At each end of a robot's track two hydraulic dampers stop a runaway carriage, and each needs a holder on the steel rail beam, 480 a year. Zero is on the beam's flat seat, under the damper's axis and at the damper's rear face: the axis lies 74 mm up, and the damper has a 76 mm square flange with four M8 screws on a 60 mm square; the beam offers two M12 threads 36 mm behind zero and 25 to each side, with a 14 mm dowel between them, a 5 mm high shoulder 40 mm to the outer side, and its end 131 mm behind. A stop puts 2.54 kJ into each damper over 75 mm, so about 34 kN on average, and a cover rib hangs 133 mm above the seat.

The holder takes 34 kN at 74 mm height and mustn't tip or slide. I use a solid S235 block, sawn from 120 x 80 bar to 130 mm and drilled; a welded bracket would need gussets and more work.

- **Length:** the push tips the block about its rear edge, 94 mm behind the screws. That makes 34 x 74 / 94 = 27 kN, or under 14 kN for each M12.
- **Width:** 80 mm takes the 76 mm flange, and the outer side lies against the beam's shoulder, which keeps the block square.
- **Height:** 120 mm covers the flange, whose top is at 112, and stays 13 mm under the rib.
- **Sliding:** two fully tightened M12 of class 8.8 clamp with about 80 kN, whose friction at 0.15 holds only 12 of the 34 kN. A 14 mm dowel in the underside takes the other 22 kN, about 143 MPa in shear. That is close to a soft dowel's yield, so it must be a hardened one. Alone it would see about 220 MPa in shear, so the screws must be fully tightened.

The M8 threads only hold the damper on, since the stop presses it against the block.

CAD program (build123d, mm):

```python
"""Damper holder; x counts from the track's middle, so the brief's zero is at x = 2284, and the rear is toward +x."""

from build123d import *

PITCH = {3: 0.5, 4: 0.7, 5: 0.8, 6: 1, 8: 1.25, 10: 1.5, 12: 1.75, 16: 2, 18: 1, 20: 2.5}
CLEAR = {3: 3.4, 4: 4.5, 5: 5.5, 6: 6.6, 8: 9, 10: 11, 12: 13.5, 16: 17.5, 20: 22}
DOWEL = 14
DOWEL_DEPTH = 19
UP, DOWN = Rot(0, 0, 0), Rot(180, 0, 0)
WEST = Rot(0, -90, 0)
ADD = Mode.ADD
CUT = Mode.SUBTRACT


def grid(xs, ys):
    return [(x, y) for x in xs for y in ys]


def both(*sizes, about=0):
    return [about + way * size for size in sizes for way in (-1, 1)]


def at(points, z, way=UP):
    return [Pos(x, y, z) * way for x, y in points]


def within(frames, places):
    return [frame * place for frame in frames for place in places]


RAIL_Z = 77
DAMPER_Z = 151
DAMPER_HOLES = grid(both(30), both(30))
HOLDER_X, HOLDER_WIDTH, HOLDER_HEIGHT, HOLDER_BOLT_X, HOLDER_BOLT_Y = (2284, 2414), 80, 120, 2320, both(25)


def block(xs, ys, zs, mode=ADD):
    with Locations((sum(xs) / 2, sum(ys) / 2, sum(zs) / 2)):
        Box(abs(xs[1] - xs[0]), abs(ys[1] - ys[0]), abs(zs[1] - zs[0]), mode=mode)


def peg(places, d, length, mode=ADD):
    """A cylinder from each place along its -z."""
    with Locations(*places):
        Cylinder(d / 2, length, align=(Align.CENTER, Align.CENTER, Align.MAX), mode=mode)


def hole(places, d, depth):
    peg(places, d, depth, CUT)


def tapped(places, d, depth):
    """A blind thread, drilled three pitches deeper."""
    hole(places, d, depth)
    hole(places, round(d - PITCH[d], 2), depth + 3 * PITCH[d])


DAMPER_PLACE = Pos(HOLDER_X[0], 0, DAMPER_Z - RAIL_Z) * WEST

with BuildPart() as part:
    block(HOLDER_X, both(HOLDER_WIDTH / 2), (0, HOLDER_HEIGHT))
    hole(at(grid([HOLDER_BOLT_X], HOLDER_BOLT_Y), HOLDER_HEIGHT), CLEAR[12], HOLDER_HEIGHT)
    hole([Pos(HOLDER_BOLT_X, 0, 0) * DOWN], DOWEL, DOWEL_DEPTH)
    tapped(within([DAMPER_PLACE], at(DAMPER_HOLES, 0)), 8, 14)

result = part.part
```
